At the nose and tail of a drone's fuselage, two PC-ABS shells 1 mm thick meet edge to edge at a level seam with 0.15 mm of adhesive; this part bridges the seam from inside, guides the upper shell home and is joined to both. Measured from the middle of the end, the shells' inner wall bows outward alike on both sides: by 10.8 mm at 53 mm from the middle, 21.5 mm at 80 mm and 31.4 mm at 123 mm. It carries handling loads only, lives between -20 and +40 °C with rain outside, and 400 are needed a year.

Two 1 mm edges give adhesive very little to hold, so the strip turns the butt joint into a lap. It is 12 mm high, which puts about 6 mm on each shell, and its upper half stands up as a guide when the second shell comes down.

ABS bonds with the same adhesive as PC-ABS and bends easily when warm. At 400 a year a mould isn't worth making: a flat strip 1.5 mm thick and about 256 mm long is laser-cut and bent hot over a form.

The outer face has to follow the wall. From a short straight in the middle, each half swings outward through 24° on a 125 mm radius, runs straight for 14 mm, turns back 11° on an 80 mm inside radius and ends in a 44 mm straight. Such wide bends don't thin or crease the sheet.

The model, in build123d:

```python
"""End strip."""

from build123d import *

STRIP_T = 1.5
STRIP_W = 12
END_STRIP = ((2, 14, 44), ((24, 125), (-11, 80)))


def seam_strip(straights, bends):
    """A strip on edge along x, whose face toward +y follows the seam."""
    with BuildPart() as strip:
        with BuildSketch():
            with BuildLine() as middle:
                last = Line((0, -STRIP_T / 2), (straights[0], -STRIP_T / 2))
                for (angle, radius), length in zip(bends, straights[1:]):
                    turn = JernArc(last @ 1, last % 1, radius + STRIP_T / 2, angle)
                    last = Line(turn @ 1, turn @ 1 + (turn % 1) * length)
            trace(middle.line, line_width=STRIP_T)
            mirror(about=Plane.YZ)
        extrude(amount=STRIP_W / 2, both=True)
    return strip.part


result = seam_strip(*END_STRIP)
```
